At each end of its stroke, the piston of a 50 mm air cylinder has to be stopped softly: 0.9 J per stop, with up to 1,963 N of air thrust behind it, at -10 to 60 °C. The part sits in a recess in the piston's face, 39 mm across and 2.5 mm deep, which widens to 40.2 mm over the last 1.1 mm before its floor. It must hold there without glue and keep the piston's face 2 mm from the stop. One stop is flat; the other has a 26 mm hub that reaches 2.5 mm past the stop plane. After a stop at 0.5 MPa, the piston must at once push a 490 N load away. The yearly need is 6,000.

A ring of tough urethane (TPU, 95 Shore A) absorbs the blow and is soft enough to snap into place. It is 39 mm outside, 4.5 mm thick, and so stands 2 mm proud of the recess. The 29 mm opening clears the hub by 1.5 mm all round, so the same ring serves both ends.

A 40 mm bead, 1 mm thick, at the back springs into the undercut and holds the ring.

Four notches, 3 mm wide and 1 mm deep, cross the striking face. Without them the ring would seal against the stop, and air would act only outside 39 mm: 769 mm² x 0.5 MPa = 384 N, too little for the 490 N load.

It is injection moulded and parted at the flat back. The bead is the widest place and lies at that parting, so the mould needs no slides.

The part in build123d (millimetres):

```python
"""Bumper. z = 0 lies on the floor of its recess; the notches let air reach the whole piston at the end of the stroke."""

from build123d import *

BUMPER_D, BUMPER_BORE, BUMPER_T = 39, 29, 4.5  # 2 proud; 0.9 J with full thrust and load takes 1.1, or 1.5 warm
BEAD_D, BEAD_T = BUMPER_D + 1, 1
NOTCHES, NOTCH_W, NOTCH_DEPTH = 4, 3, 1


def section(*corners):
    """Half section about z, from (diameter, z) corners."""
    with BuildSketch(Plane.XZ) as sketch:
        with BuildLine():
            Polyline([(d / 2, z) for d, z in corners], close=True)
        make_face()
    return sketch.sketch


with BuildPart() as bumper:
    revolve(section((BUMPER_BORE, 0), (BEAD_D, 0), (BEAD_D, BEAD_T), (BUMPER_D, BEAD_T),
                    (BUMPER_D, BUMPER_T), (BUMPER_BORE, BUMPER_T)), Axis.Z)
    with BuildSketch(Plane.XY.offset(BUMPER_T)):
        with PolarLocations((BUMPER_D + BUMPER_BORE) / 4, NOTCHES, start_angle=45):
            Rectangle(BUMPER_D - BUMPER_BORE, NOTCH_W)
    extrude(amount=-NOTCH_DEPTH, mode=Mode.SUBTRACT)

result = bumper.part
```
